A housing has to hide the upper half of the saw's vertical ram, with its motor, air cylinder and hoses, and keep spray off them.

Datum is the ram's turning axis: x right, y backward, heights as at the mid setting. The ram moves 210 mm up and 300 down, and the housing with it. It passes through a fixed roof at 3,140 mm. The roof's opening is 576 mm wide, with its front edge at y -405 and its front corners cut off from (±288, -375) to (±258, -405). The lid that carries the housing has its underside at 3,488 mm. Inside, a tube coil 136 mm across stands at x -190, y -315. The motor, 130 mm square, reaches from y 113 back to y 243, and its top is at 3,470 mm. Behind it the chain's fixed shelf begins at y 259. The back stays open for a cable chain. 60 a year.

The travel sets the height. The lower edge lies at 2,800 mm, so with the ram fully up it is still 130 mm below the roof and no gap opens. With the ram down, the top still stands 48 mm above the roof. That makes the cover 688 mm high.

In plan it is a U, 560 mm wide with its front at y -397. It keeps 8 mm from the opening at sides and front, and 12 mm from the coil inside. The front corners are 25 mm bevels, each made with two 45 degree bends. They follow the opening and stiffen the tall flat sides.

Laser-cut steel sheet of 1.9 mm, bent four times, holds its shape without a frame. The sides run back to y 250 and end there, open for the chain. That is 7 mm past the motor and 9 mm short of the chain's shelf. Sides that ended at y 166 would leave 77 mm of the motor standing out behind them, open to spray. The lid has to reach as far back, so its designer is asked to move its back edge from y 166 to y 250. The model below doesn't include the lid.

The part in build123d (millimetres):

```python
"""Ram cover. x and y are from the ram's turning axis; z = 0 is the cover's lower edge, at height 2800."""

from math import hypot
from build123d import *

GA14 = 1.9
PL16 = 15.88
STAND_TOP = 3472
LID_Z = STAND_TOP + PL16
COVER_HALF = 280
COVER_FRONT = -397
COVER_BEVEL = 25
COVER_Z = 2800
WAY = {"x": Vector(1, 0, 0), "y": Vector(0, 1, 0), "z": Vector(0, 0, 1)}


def ends(span):
    return tuple(sorted(span)) if isinstance(span, tuple) else (-span / 2, span / 2)


def across(axis, level):
    return {"x": Plane.YZ.offset(level), "y": Plane.XZ.offset(-level), "z": Plane.XY.offset(level)}[axis]


def outline(plane, corners):
    """A sketch through corners (u, v), or (u, v, radius) where it is rounded."""
    with BuildSketch(plane) as sketch:
        Polygon(*(c[:2] for c in corners), align=None)
        for radius in sorted({c[2] for c in corners if len(c) > 2 and c[2]}):
            fillet([v for v in sketch.vertices() if any(c[2:] == (radius,) and hypot(v.X - c[0], v.Y - c[1]) < 0.001 for c in corners)], radius)
    return sketch.sketch


def raised(sketch, axis, span, mode=Mode.ADD):
    extrude(sketch, ends(span)[1] - ends(span)[0], dir=WAY[axis], mode=mode)


def slab(axis, span, *corners, mode=Mode.ADD):
    raised(outline(across(axis, ends(span)[0]), corners), axis, span, mode)


def bend_radius(t):
    return round(t * (1.25 if t < 6 else 1.6), 1)


def normals(line):
    """At each point of the line, the left-hand normals before and after it."""
    lefts = [Vector(a[1] - b[1], b[0] - a[0]).normalized() for a, b in zip(line, line[1:])]
    return list(zip([lefts[0], *lefts], [*lefts, lefts[-1]]))


def beside(line, by):
    return [tuple(Vector(p) + (before + after) * (by / (1 + before.dot(after))))[:2] for p, (before, after) in zip(line, normals(line))]


def folded(t, axis, span, *line):
    """Sheet that lies to the left of the line, bent at each of its corners."""
    turns, r = [round(before.cross(after).Z, 6) for before, after in normals(line)], bend_radius(t)
    near = [(*p, turn and r + t * (turn > 0)) for p, turn in zip(line, turns)]
    far = [(*p, turn and r + t * (turn < 0)) for p, turn in zip(beside(line, t), turns)]
    slab(axis, span, *near, *far[::-1])


def handed(points, side):
    return [(side * p[0], *p[1:]) for p in points]


def cover_line(back):
    right = [(COVER_HALF - COVER_BEVEL, COVER_FRONT), (COVER_HALF, COVER_FRONT + COVER_BEVEL), (COVER_HALF, back)]
    return [*handed(right, -1)[::-1], *right]


with BuildPart() as part:
    folded(GA14, "z", (0, LID_Z - COVER_Z), *cover_line(250))  # the sides end 7 past the motor, 9 short of the chain's shelf

result = part.part
```
